This is the front half of the cover round a robot's column, from the deck at 400 mm above the floor up to a screen bezel tilted 51 degrees; 600 a year. It meets the rear cover in an upright plane, the datum, on which two uprights carry a 14 mm deep speaker; at the deck it must be 236 mm wide and 27 mm deep, and at the bezel 296 mm wide, reaching 138 mm down the slope from a line 1,192 mm high. It takes a round-ended light panel, 447.7 x 93.7 mm, centred 687 mm high, a camera in a 14.6 mm round spigot at 964 mm, a 19 mm stop button at 1,048 mm that is struck with 100 N and backed by blocks on the uprights, and a second 19 mm button on the right flank at about 1,095 mm.

A shell some 800 mm tall that carries little suits vacuum-formed white ABS, 3 mm thick, with its openings routed afterwards.

The column narrows from 236 mm at the deck to a waist of 204 mm, then widens to 296 mm under the bezel. Over most of its height it is 24 mm deep. That leaves 21 mm inside, enough for the 14 mm speaker. The side walls lean in toward the front by 2 degrees at the waist. At the head they lean in by about 10 along the slope; as the column widens upward there, about 2 to 7 of these are left along the level pull, so the shell comes straight off its mould.

The front is flat across 104 mm, so the 94 mm panel sits in a plane face. Its opening is 448 x 94 mm, which leaves 0.15 mm all round; the camera's 15 mm hole leaves 0.2 mm. The buttons get 19.2 mm holes square to the wall where they sit. The stop button lies where the front leans out under the head. The wall is hollow there: 11 mm up from the hole's centre it stands 2 mm proud of a plane square to the hole, and 11 mm down only 0.3 mm. On the bare wall the button's 22 mm head would bear at its top alone, and rock when it is struck. So an ABS ring is bonded under that head, flat in front and shaped to the wall behind, 1 mm thick at the top and 3 mm at the sides. The head thus sits 3 mm out from the wall at the hole's centre, and whoever places the button in the assembly is asked to set it there; ring, wall and nut take 9 mm of its 16 mm thread. The lower edge stops 0.3 mm short of the deck, so the two don't grind.

The model, in CadQuery:

```python
"""Column front. z = 0 is the floor, the front is -y and the right flank -x; the rear cover is met in the plane y = -310."""

import math
from itertools import accumulate
import cadquery as cq

WALL = 3
SEAM = 0.3  # a shell stops this short of its neighbour
FLAT = 52  # half width of the front's straight part
NECK_Z, PARTING_Y = 400, -310
HEAD_TILT, HEAD_Z = 51, 1192  # the plane under the bezel crosses the parting at this height
COLUMN_FRONT, COLUMN_REAR = 24, 28
COLUMN_ROWS = [
    (NECK_Z, 0, 118, PARTING_Y, 27, COLUMN_REAR, 0.60, 0.60, 0.45, 2, 42),
    (428, 0, 112, PARTING_Y, COLUMN_FRONT, COLUMN_REAR, 0.60, 0.60, 0.45, 2, 42),
    (480, 0, 106, PARTING_Y, COLUMN_FRONT, COLUMN_REAR, 0.60, 0.60, 0.45, 2, 42),
    (600, 0, 102, PARTING_Y, COLUMN_FRONT, COLUMN_REAR, 0.60, 0.60, 0.45, 2, 42),
    (800, 0, 104, PARTING_Y, COLUMN_FRONT, COLUMN_REAR, 0.60, 0.60, 0.45, 2, 42),
    (980, 0, 108, PARTING_Y, COLUMN_FRONT, COLUMN_REAR, 0.60, 0.60, 0.45, 2, 42),
    (1022, 9, 113, PARTING_Y, 28, 29, 0.62, 0.62, 0.45, 4, 40),
    (1068, 24, 122, PARTING_Y, 47, 32, 0.68, 0.66, 0.45, 10, 34),
    (1110, 36, 134, PARTING_Y, 80, 40, 0.75, 0.71, 0.45, 11, 24),
    (1152, 45, 143, PARTING_Y, 115, 56, 0.84, 0.78, 0.46, 10, 11),
    (HEAD_Z, HEAD_TILT, 148, PARTING_Y, 138, 78, 0.90, 0.83, 0.50, 10, -4),
]
PILL_Z = 687
PILL_H = 448
PILL_W = 94
CAMERA_Z, CAMERA_D = 964, 15
BUTTON_HOLE = 19.2
STOP_AT = 0.833
STOP_HEAD, STOP_SEAT = 22, 3  # the ring under the stop button's head: its diameter, and how far its flat front lies out from the wall at the hole's centre
RELEASE_AT = (0.9, 0.2)
CORNER_POINTS = 11


def blend(rows):
    """The run of each size through the rows, as a smooth function of s = 0 to 1 that never overshoots them."""
    steps = [math.hypot(b[0] - a[0], max(abs(v - u) for u, v in zip(a[2:6], b[2:6])) / 2) for a, b in zip(rows, rows[1:])]
    marks = [0, *accumulate(steps)]
    rates = [[(v - u) / h for u, v in zip(a, b)] for a, b, h in zip(rows, rows[1:], steps)]
    slopes = [rates[0], *([2 * p * q / (p + q) if p * q > 0 else 0 for p, q in zip(a, b)] for a, b in zip(rates, rates[1:])), rates[-1]]

    def row(s):
        k = sum(s * marks[-1] > m for m in marks[1:-1])
        h = steps[k]
        t = (s * marks[-1] - marks[k]) / h
        return [(1 + 2 * t) * (1 - t) ** 2 * a + t * (1 - t) ** 2 * h * p + t * t * (3 - 2 * t) * b + t * t * (t - 1) * h * q
                for a, b, p, q in zip(rows[k], rows[k + 1], slopes[k], slopes[k + 1])]
    return row


def corner(row, t):
    """A point of a section's left front corner, from its widest line (t = 0) to its straight part (1);
    below 0 it runs straight on."""
    z, tilt, half, mid, reach, _, across, full, _, lean, _ = row
    poles = [(half, 0), (half - math.tan(math.radians(lean)) * full * reach, full * reach), (FLAT + across * (half - FLAT), reach), (FLAT, reach)]
    shares = [(1 - t) ** 3, 3 * t * (1 - t) ** 2, 3 * t * t * (1 - t), t ** 3] if t > -0.001 else [1 - 3 * t, 3 * t, 0, 0]
    x, v = (sum(w * p[i] for w, p in zip(shares, poles)) for i in (0, 1))
    return cq.Vector(x, mid - v * math.cos(math.radians(tilt)), z - v * math.sin(math.radians(tilt)))


def surface(row, s, t):
    """The point of a lofted skin, its outward normal, and the way it runs upward."""
    up = (corner(row(s + 1e-4), t) - corner(row(s - 1e-4), t)).normalized()
    along = corner(row(s), t + 1e-4) - corner(row(s), t - 1e-4)
    return corner(row(s), t), up.cross(along.normalized()).normalized(), up


def loop(points):
    """A closed symmetric outline from the points of one corner, shut by a line."""
    mirrored = [cq.Vector(-p.x, p.y, p.z) for p in points]
    parameters = list(range(len(points)))
    return cq.Wire.assembleEdges([
        cq.Edge.makeSpline(points, parameters=parameters),
        cq.Edge.makeLine(points[-1], mirrored[-1]),
        cq.Edge.makeSpline(mirrored[::-1], parameters=parameters),
        cq.Edge.makeLine(mirrored[0], points[0]),
    ])


def skin(rows, count, wall=0, over=(0, 0), start=0):
    """A solid lofted through the front half of the rows. wall: the room inside. over: how far it runs on past each end;
    start: where the half begins, below 0 to run past the parting."""
    row, rings = blend(rows), []
    stations = [(k / (count - 1), None) for k in range(count)]
    for end, s, way in ((0, 0, -1), (-1, 1, 1)):
        if over[s] < WALL:
            stations[end] = (s, way * over[s])
        else:
            stations[s * len(stations):s * len(stations)] = [(s, way * over[s])]
    for s, beyond in stations:
        z, tilt, _, mid = row(s)[:4]
        origin = cq.Vector(0, mid, z)
        upright = cq.Vector(0, -math.sin(math.radians(tilt)), math.cos(math.radians(tilt)))
        points = []
        for i in range(CORNER_POINTS):
            point, normal, up = surface(row, s, start + (1 - start) * i / (CORNER_POINTS - 1))
            point -= normal * wall
            if beyond is not None:
                point += up * ((beyond - (point - origin).dot(upright)) / up.dot(upright))
            points.append(point)
        rings.append(loop(points))
    return cq.Solid.makeLoft(rings)


def facing(point, normal):
    """A place on a face: z points out of it, and x lies level."""
    return cq.Plane(origin=point, xDir=cq.Vector(0, 0, 1).cross(normal), normal=normal)


FACE_Y = PARTING_Y - COLUMN_FRONT
stop_point, stop_normal, _ = surface(blend(COLUMN_ROWS), STOP_AT, 1)
STOP = facing(stop_point - cq.Vector(FLAT, 0, 0), stop_normal)
RELEASE = facing(*[cq.Vector(-v.x, v.y, v.z) for v in surface(blend(COLUMN_ROWS), *RELEASE_AT)[:2]])
COLUMN_SECTIONS, RUN_OUT, RUN_PAST = 60, 6, -0.16

# The room in the column's front, run out past its edges
column_inside = skin(COLUMN_ROWS, COLUMN_SECTIONS, WALL, (RUN_OUT, RUN_OUT), RUN_PAST)

below_seam = cq.Workplane("XY", origin=(0, PARTING_Y, NECK_Z + SEAM)).rect(400, 400).extrude(-20)

openings = (
    cq.Workplane("XZ", origin=(0, FACE_Y, PILL_Z))
    .slot2D(PILL_H, PILL_W, 90)
    .moveTo(0, CAMERA_Z - PILL_Z)
    .circle(CAMERA_D / 2)
    .extrude(2 * WALL, both=True)
)

# ABS ring, bonded on after forming; drawn 0.5 into the wall, to join it
ring = cq.Workplane(STOP).workplane(offset=-0.5).circle(STOP_HEAD / 2).extrude(STOP_SEAT + 0.5)

shell = (
    cq.Workplane(obj=skin(COLUMN_ROWS, COLUMN_SECTIONS))
    .cut(column_inside)
    .cut(below_seam)
    .cut(openings)
    .union(ring)
)
for place in (STOP, RELEASE):
    shell = shell.cut(cq.Workplane(place).circle(BUTTON_HOLE / 2).extrude(2 * WALL, both=True))

result = shell
```
